An outdoor switchgear cabinet on a farm implement needs a seal under its lid. 60 a year.

The cabinet's rim is a flat steel face, 400 x 490 mm outside, with an opening of 352 x 442 mm. The lid is flat too. Eight M5 screws hold it. From the rim's centre they sit at x = ±187 with y = -200, 0 and 200, and at x = 0 with y = ±232. Round each screw stands a sleeve, 8 mm in diameter and 2 mm long, that sets the gap between lid and rim. The lid's edges are folded over with a small bend just outside the rim, so stay clear of it.

It has to keep out rain, dew and hose water, and survive being opened for service. The 1.5 mm sheet must not bulge between screws that are 200 mm apart.

With the gap fixed at 2 mm by the sleeves, the seal's free thickness sets how hard it presses. I use 3 mm closed-cell foam: the lid squeezes it by a third, which takes up some waviness in thin sheet without bowing it between the screws. Closed cells don't soak up water.

It is cut as one frame, so there is no joint to leak at the corners. The inner edge follows the opening, 352 x 442 mm. The outer edge is 394 x 484 mm, 3 mm inside the rim's, which keeps it off the lid's bend. That leaves a band 21 mm wide.

The screws pass through the band, with at least 6 mm of foam on each side of the holes. The holes are 7.5 mm, half a millimetre under the sleeves, so the foam grips them. The foam itself is glued to the rim, and not to the lid, so both stay in place when the lid is off.

The model, in build123d:

```python
"""Lid gasket."""

from build123d import *

FOAM, SPACER_D = 1.5, 8  # a gasket's free thickness over its fitted one, and the spacers that stop it there
SEAL_T = 2
CABINET = (400, 490, 200)
LID_SCREWS = [(x, y) for x in (-187, 187) for y in (-200, 0, 200)] + [(0, y) for y in (-232, 232)]
Z = Vector(0, 0, 1)
STANDING = (Align.CENTER, Align.CENTER, Align.MIN)


def boss(starts, way, d, length, mode=Mode.ADD):
    with Locations(*[Plane(Vector(start), z_dir=way) for start in starts]):
        Cylinder(d / 2, length, align=STANDING, mode=mode)


def drill(starts, way, d, depth):
    boss(starts, way, d, depth, Mode.SUBTRACT)


LID_LIP = 24

with BuildPart() as part:
    with BuildSketch():
        RectangleRounded(CABINET[0] - 6, CABINET[1] - 6, 4)
        RectangleRounded(CABINET[0] - 2 * LID_LIP, CABINET[1] - 2 * LID_LIP, 4, mode=Mode.SUBTRACT)
    extrude(amount=FOAM * SEAL_T)
    drill(LID_SCREWS, Z, SPACER_D - 0.5, FOAM * SEAL_T)

result = part.part
```
